- Outer half of the folding joint in a spraying drone's front left arm; 4,000 a year.
- Datum: centre of the joint face, x outward along the arm, z up.
- Arm tube: 50 mm outside, starts at x = 15, may be held as far as x = 75. Cables need a 44 mm way.
- Pin: 10 mm, through y = −43, top leaning 10° outward. Two bushes, 12 mm outside and 8 mm long, have flanges that seat 17 mm either side of the pin's middle.
- Fixed half: equal flange of 36 mm radius. Its fold stop is a flat through the pin's axis, 11° off the arm's line. The arm must stop at 158°.
- Latch lever on the +y side: its groove has 10° flanks, 7 mm from the joint face at radius 36. Its eye, radius 7.5, crosses the joint. It turns on an eccentric that sets its centre up to 1 mm either side of y = 0, and from z = −41 up to −40. The eccentric's hexagon head, 13 mm across flats, lies at x = 15 to 19 and stays with the fixed half.
- Load: 540 N upward at x = 508.
- Rain and chemicals.

The joint face sees 540 N × 0.508 m = 274 N m, and the piece combines a socket, two lugs, a stop and a wedge. Milling that from solid wastes most of the block. I cast it in A356 in a permanent mould; the alloy can be heat treated, and only the working faces are machined.

The flange is 36 mm in radius and 7 mm thick at its rim. Its back slopes by 10° to suit the lever, which pulls the faces together. The casting carries 1 mm of stock on the wedge and the joint face.

The socket is bored to 50.2 mm over 60 mm, which leaves a film for adhesive. Two M5 cross screws at x = 62 back it up. At the socket's inner end the wall is nearly 5 mm, and the bending stress about 25 MPa. Further in, the wall thickens to 8 mm round the cable way.

The lugs are bored for the bushes and faced at ±17 mm. The stop's flat also leans 11°, so the two stops meet at 180 − 2 × 11 = 158°. A 20 mm wide relief under the flange clears the lever's eye and the eccentric's head. It reaches y = 17 toward the lever. An end at y = 13 would do for the eye, but not for the head: with the eye 1 mm toward the lever, a corner of the hexagon would run about 1.7 mm into the flange as the arm folds. With the end at 17 the head passes at every setting, by about 0.35 mm at the closest.

CAD program (FreeCAD, mm):

```python
"""Moving hinge front left."""

from math import cos, radians, sin, sqrt, tan
import FreeCAD as App
import Part
from FreeCAD import Vector

O, X, Y, Z = Vector(0, 0, 0), Vector(1, 0, 0), Vector(0, 1, 0), Vector(0, 0, 1)
SIDES = (1, -1)


def slope(angle):
    return tan(radians(angle))


def polar(radius, angle):
    return Vector(radius * cos(radians(angle)), radius * sin(radians(angle)), 0)


def outline(points):
    """A closed polygon."""
    return Part.Face(Part.makePolygon(points + points[:1]))


def oblong(width, height, radius, centre):
    """A wire with rounded corners, square to the Y axis."""
    x, y = width / 2 - radius, height / 2 - radius
    corners = [(x, y), (-x, y), (-x, -y), (x, -y)]
    arcs = [Part.makeCircle(radius, Vector(cx, cy, 0), Z, 90 * i, 90 * i + 90) for i, (cx, cy) in enumerate(corners)]
    edges = []
    for arc, following in zip(arcs, arcs[1:] + arcs[:1]):
        edges += [arc, Part.makeLine(arc.Vertexes[-1].Point, following.Vertexes[0].Point)]
    wire = Part.Wire(edges)
    wire.rotate(O, X, 90)
    wire.translate(centre)
    return wire


def slot(a, b, radius, normal):
    """A face with round ends about two points."""
    along = (b - a).normalize() * radius
    out = along.cross(normal)
    return Part.Face(Part.Wire([
        Part.LineSegment(a + out, b + out).toShape(),
        Part.Arc(b + out, b + along, b - out).toShape(),
        Part.LineSegment(b - out, a - out).toShape(),
        Part.Arc(a - out, a - along, a + out).toShape(),
    ]))


def turned(profile, angle=360):
    """Revolves a profile of (radius, place along the tube) about the tube's axis."""
    return outline([Vector(x, 0, r) for r, x in profile]).revolve(O, X, angle)


SOCKET_D = 50.2
CABLE_WAY = 44
SOCKET_FLAT = 31  # from the tube's axis to the seat of a cross screw
HINGE_L, HINGE_R, HINGE_SHOULDER, CROSS_SCREW_AT = 75, 30, 15, 62
FLANGE_R, FLANGE_T, WEDGE = 36, 7, 10
PIVOT_Y, PIVOT_CANT, EYE_R = 43, 10, 11
FOLD_FRONT = 158
STOP_AT = 11
LUGS = (9, 17)  # faces of the moving lugs along the pin
LUG_STOCK, CAST_DRAFT = 0.4, 1.5
BUSH_D = 12
PIVOT = App.Placement(Vector(0, PIVOT_Y, 0), App.Rotation(Y, PIVOT_CANT))
LATCH_R = 41
FLANGE_FLAT = 33
RELIEF_D, RELIEF_Y, RELIEF_Z, RELIEF_DEPTH = 20, (-7, 22), -38.7, 16  # a cut through the moving flange, square to the pin, clears the lever's eye and the eccentric's head
WEDGE_STOCK, WEDGE_FILLET = 1, 2.5  # the wedge faces are milled, and kept free of paint


def stop_slope(fold):
    """All fixed halves are alike; the moving half's stop sets how far an arm folds."""
    return slope(90 + FOLD_FRONT / 2 - fold)


def hinge_lugs(fold):
    """The two cast lugs and the fold stop of one half, about the pin."""
    inner, outer = LUGS
    back = polar(EYE_R, 28)
    low = -HINGE_R - 5
    foot = Vector(-6, -PIVOT_Y, 0)
    front = Vector(-6, -sqrt(EYE_R**2 - 6**2), 0)
    heel = Vector(35, -PIVOT_Y, 0)
    eye = Part.Face(Part.Wire([
        Part.makeLine(foot, front),
        Part.Arc(front, polar(EYE_R, 118), back).toShape(),
        Part.makeLine(back, heel),
        Part.makeLine(heel, foot),
    ]))
    eye.translate(Vector(0, 0, low))
    eye = eye.extrude(Vector(0, 0, -2 * low))
    flare = (PIVOT_Y + EYE_R) * slope(CAST_DRAFT)
    rows = [(-PIVOT_Y, inner - LUG_STOCK - flare), (EYE_R + 1, inner - LUG_STOCK), (EYE_R + 1, outer + LUG_STOCK), (-PIVOT_Y, outer + LUG_STOCK + flare)]
    lugs = [eye.common(outline([Vector(-HINGE_L, y, up * z) for y, z in rows]).extrude(X * (2 * HINGE_L))) for up in SIDES]

    stop = Part.makeLoft([oblong(26, 9, 2, Vector(STOP_AT + 8.5, -17, 0)), oblong(7, 7, 1, Vector(STOP_AT, 17, 0))], True, False)
    stop = stop.cut(outline([Vector(0, 0, -10), Vector(40, 40 * stop_slope(fold), -10), Vector(40, 40, -10), Vector(0, 40, -10)]).extrude(Z * 20))
    return lugs + [stop]


def wedge_face(radius):
    """How far a flange's wedge face lies from the mating face."""
    return FLANGE_T + (FLANGE_R - radius) * slope(WEDGE)


def wedge_ball(radius):
    """Place along the tube of a fillet's centre that lies on a radius, behind the wedge face."""
    return wedge_face(radius) + WEDGE_FILLET / cos(radians(WEDGE))


def hinge_casting(fold):
    """The moving half as cast, with its mating face milled to x = 0."""
    neck = wedge_face(HINGE_R)
    half = turned([(0, 0), (FLANGE_R, 0), (FLANGE_R, FLANGE_T), (HINGE_R, neck), (HINGE_R - 1.5, HINGE_L), (0, HINGE_L)])
    r = HINGE_R - 1
    stock = turned([(r, 1), (r, wedge_face(r) + WEDGE_STOCK), (FLANGE_R, FLANGE_T + WEDGE_STOCK), (FLANGE_R, 1)], 180)
    half = half.fuse(stock).removeSplitter()
    half = half.cut(Part.makeBox(2 * HINGE_L, 10, 2 * HINGE_L, Vector(-HINGE_L, HINGE_R + 0.5, -HINGE_L)))
    for body in hinge_lugs(fold):
        half = half.fuse(body.transformed(PIVOT.toMatrix())).removeSplitter()
    half = half.cut(Part.makeBox(HINGE_L, PIVOT_Y - EYE_R + 1.2, 2 * HINGE_L, Vector(-HINGE_L, -1, -HINGE_L)))
    for way in SIDES:
        length = SOCKET_FLAT - 25
        half = half.fuse(Part.makeCone(13 / 2, 13 / 2 - length * slope(5), length, Vector(CROSS_SCREW_AT, way * 25, 0), Y * way))
    half = half.removeSplitter()
    edge = 24 * slope(2) - FLANGE_FLAT
    flat = [(0, -FLANGE_FLAT), (24, edge), (24, -LATCH_R), (-24, -LATCH_R), (-24, edge)]
    half = half.cut(outline([Vector(-HINGE_L, y, z) for y, z in flat]).extrude(X * (2 * HINGE_L)))
    way_r, cored = CABLE_WAY / 2, SOCKET_D / 2 - 0.4
    return half.cut(turned([(0, -1), (way_r + 3, -1), (way_r, 2), (way_r + 0.2, HINGE_SHOULDER + 0.4), (cored - 1.5, HINGE_SHOULDER + 0.4), (cored, HINGE_L - 1.2), (cored + 1.2, HINGE_L), (0, HINGE_L)]))


FLANGE_BALLS = (HINGE_R + WEDGE_FILLET, FLANGE_R + 2)


def hinge_half(fold=FOLD_FRONT):
    outer = LUGS[1]
    half = hinge_casting(fold)

    relief = slot(*(Vector(0, y, RELIEF_Z) for y in RELIEF_Y), RELIEF_D / 2, X).extrude(X * RELIEF_DEPTH)
    relief.rotate(O, Y, PIVOT_CANT)
    half = half.cut(relief)

    milled = slot(*(Vector(wedge_ball(r), 0, r) for r in FLANGE_BALLS), WEDGE_FILLET, Y).revolve(O, X, 181)
    milled.rotate(O, X, -0.5)
    half = half.cut(milled)

    half = half.cut(Part.makeCylinder(SOCKET_D / 2, HINGE_L, Vector(HINGE_SHOULDER, 0, 0), X))
    for low in (outer, -outer - 3):
        face = Part.makeBox(60, 2 * EYE_R + 2, 3, Vector(-30, -EYE_R - 0.5, low))
        half = half.cut(face.transformed(PIVOT.toMatrix()))
    bore = Part.makeCylinder(BUSH_D / 2, 2 * outer, Vector(0, 0, -outer))
    half = half.cut(bore.transformed(PIVOT.toMatrix()))
    for way in SIDES:
        half = half.cut(Part.makeCylinder(5 / 2, 7, Vector(CROSS_SCREW_AT, way * SOCKET_FLAT, 0), Y * -way))
    return half.removeSplitter()


piece = hinge_half()

result = piece.mirror(O, Y)
Part.show(result)
```
